In the central shaft of a picking robot, a carbon tube butts against the metal spigot of a joint. This piece makes the connection between them. Distances run along the shaft from the spigot's shoulder.

- The spigot is 20 mm across and ends at 14; its shoulder is 24 across.
- The tube, 20 outside and 17 inside, starts at 14 and runs on. Its bore must stay clear, because a liner and a sliding spline use it.
- Torque 15 N m, reversing at every pick. The connection may not work loose or have play.
- Tube and spigot must end up in line.
- It moves with the shaft, so weight counts.
- Splashes and food dust; no crevices or screw heads if avoidable.
- 200 a year.

The tube's bore has to stay free and its 1.5 mm wall won't hold screws, so the joint goes round the outside and is bonded.

A plain 6061-T6 ring does it, turned from bar. It is 28 mm long, half on the spigot and half on the tube. The 20.3 mm bore leaves 0.15 mm all round for epoxy, and a jig keeps the two in line while it sets. Less the lead-in, 13.5 mm of tube is held, and the glue sees 2 × 15,000 / (π × 20² × 13.5) = 1.8 MPa.

The outside is 24 mm, flush with the shoulder, so no step gathers dirt there. That leaves a wall of 1.85 mm, which the full torque loads with 15,000 × 12 / 15,900 = 11 MPa. A 0.5 mm lead-in at the tube's end helps the glue in, and the outer edge there is chamfered.

The model, in build123d:

```python
"""Tube collar."""

from functools import cache
from build123d import *

LEAD_IN = 0.5
BOND = 0.3  # room for epoxy, on the diameter
SLEEVE_D = 24
TUBE_D = 20
COLLAR_L = 28
BOTTOM_UP = (Align.CENTER, Align.CENTER, Align.MIN)


def half_section(*points):
    """The (radius, z) outline of a turned piece."""
    with BuildSketch(Plane.XZ) as section:
        Polygon(*points, align=None)
    return section.sketch


@cache
def seat(d, depth, lead_in=LEAD_IN):
    """A fitted bore with its lead-in, going down from the origin."""
    with BuildPart() as hole:
        revolve(half_section((0, 0), (d / 2 + lead_in, 0), (d / 2, -lead_in), (d / 2, -depth), (0, -depth)), Axis.Z)
    return hole.part


with BuildPart() as collar:
    Cylinder(SLEEVE_D / 2, COLLAR_L, align=BOTTOM_UP)
    chamfer(collar.edges().sort_by(Axis.Z)[-1], LEAD_IN)
    with Locations((0, 0, COLLAR_L)):
        add(seat(TUBE_D + BOND, COLLAR_L), mode=Mode.SUBTRACT)

result = collar.part
```
